- Carries two folding propeller blades on a drone's motor.
- Datum: the shaft's axis and the motor's top face, a hub 56 mm across.
- Shaft head: 23.95 mm across, 3 mm high; it centres the propeller.
- Hub threads: four M6 on a 40 mm circle.
- Blades: each turns on an M8 bolt 46 mm from the axis. The root is 34 mm across, and a 30 mm washer lies under it.
- A second plate, 6 mm thick, lies 19 mm above this one. Each bolt goes down through it and a steel bush, with 14 kN of tension, and must find its thread here.
- Each blade pulls outward with 4.3 kN at 2,400 rpm, and bends its joint upward with up to 126 N m.
- Balance matters.
- Spray and grit; 1,600 a year.

The bolts need a thread, and that sets the thickness: 10 mm of 7075-T6 gives an M8 one and a quarter diameters for its 14 kN.

Lift puts this plate in tension and the upper one in compression. Their middles are 27 mm apart, so 126 N m adds 4.7 kN to the blade's 4.3. If this plate takes it all, the section through a bolt hole, (34 − 8) × 10 = 260 mm², sees about 35 MPa.

The outline is a 28 mm radius round the hub and 17 mm round each bolt, joined by tangents. It supports the whole of each root and washer, and carries no metal beyond. It is the same on both sides of the shaft, so it balances.

A laser cuts the flat shape; the holes are then drilled and tapped. The middle hole is reamed to 24 mm, because it alone centres the propeller. The four hub holes are 6.6 mm and leave it free to do so.

CAD program (build123d, mm):

```python
"""Lower plate."""

from functools import cache
from math import asin, cos, radians, sin
from build123d import *

BELL_HUB = 56
HUB_PCD = 40
SHAFT_HEAD = (24, 3)
BLADE_PIVOT = 46
BLADE_ROOT_D = 34
LOWER_T = 10
CUT = Mode.SUBTRACT
SIDES = (-1, 1)


def rod(at, along, d, length, mode=Mode.ADD):
    return add(Solid.make_cylinder(d / 2, length, Plane(at, z_dir=along)), mode=mode)


def bore(at, along, d, depth):
    return rod(at, along, d, depth, CUT)


def figure(points, plane=Plane.XY):
    """A polygon as a sketch; a corner (x, y, r) is rounded."""
    points = list(points)
    if sum(a[0] * b[1] - b[0] * a[1] for a, b in zip(points, points[1:] + points[:1])) < 0:
        points.reverse()
    with BuildSketch(plane) as outline:
        Polygon(*[p[:2] for p in points], align=None)
        for p in points:
            if len(p) > 2 and p[2]:
                fillet(outline.vertices().sort_by_distance((p[0], p[1], 0))[0], p[2])
    return outline.sketch


def polar(radius, count, start=0):
    return [(radius * cos(radians(start + 360 * k / count)), radius * sin(radians(start + 360 * k / count))) for k in range(count)]


Z = Vector(0, 0, 1)


def drill(holes):
    for point, way, size, depth, *sink in holes:
        d = float(str(size).lstrip("M").split("x")[0])
        bore(point, way, d, depth)
        for head in sink:
            add(Solid.make_cone(head / 2, d / 2, (head - d) / 2, Plane(point, z_dir=way)), mode=CUT)


def lower_plate_holes():
    return [((0, 0, 0), Z, SHAFT_HEAD[0], LOWER_T)] + [((x, y, 0), Z, 6.6, LOWER_T) for x, y in polar(HUB_PCD / 2, 4, 45)] + [((i * BLADE_PIVOT, 0, 0), Z, "M8", LOWER_T) for i in SIDES]


@cache
def make_lower_plate():
    lean = asin((BELL_HUB - BLADE_ROOT_D) / 2 / BLADE_PIVOT)
    with BuildPart() as plate:
        extrude(figure([((BLADE_PIVOT + BLADE_ROOT_D / 2 / sin(lean)) * i, BELL_HUB / 2 / cos(lean) * j, BELL_HUB / 2 if j else BLADE_ROOT_D / 2) for i, j in ((1, 0), (0, 1), (-1, 0), (0, -1))]), LOWER_T)
        drill(lower_plate_holes())
    return plate.part


result = make_lower_plate()
```
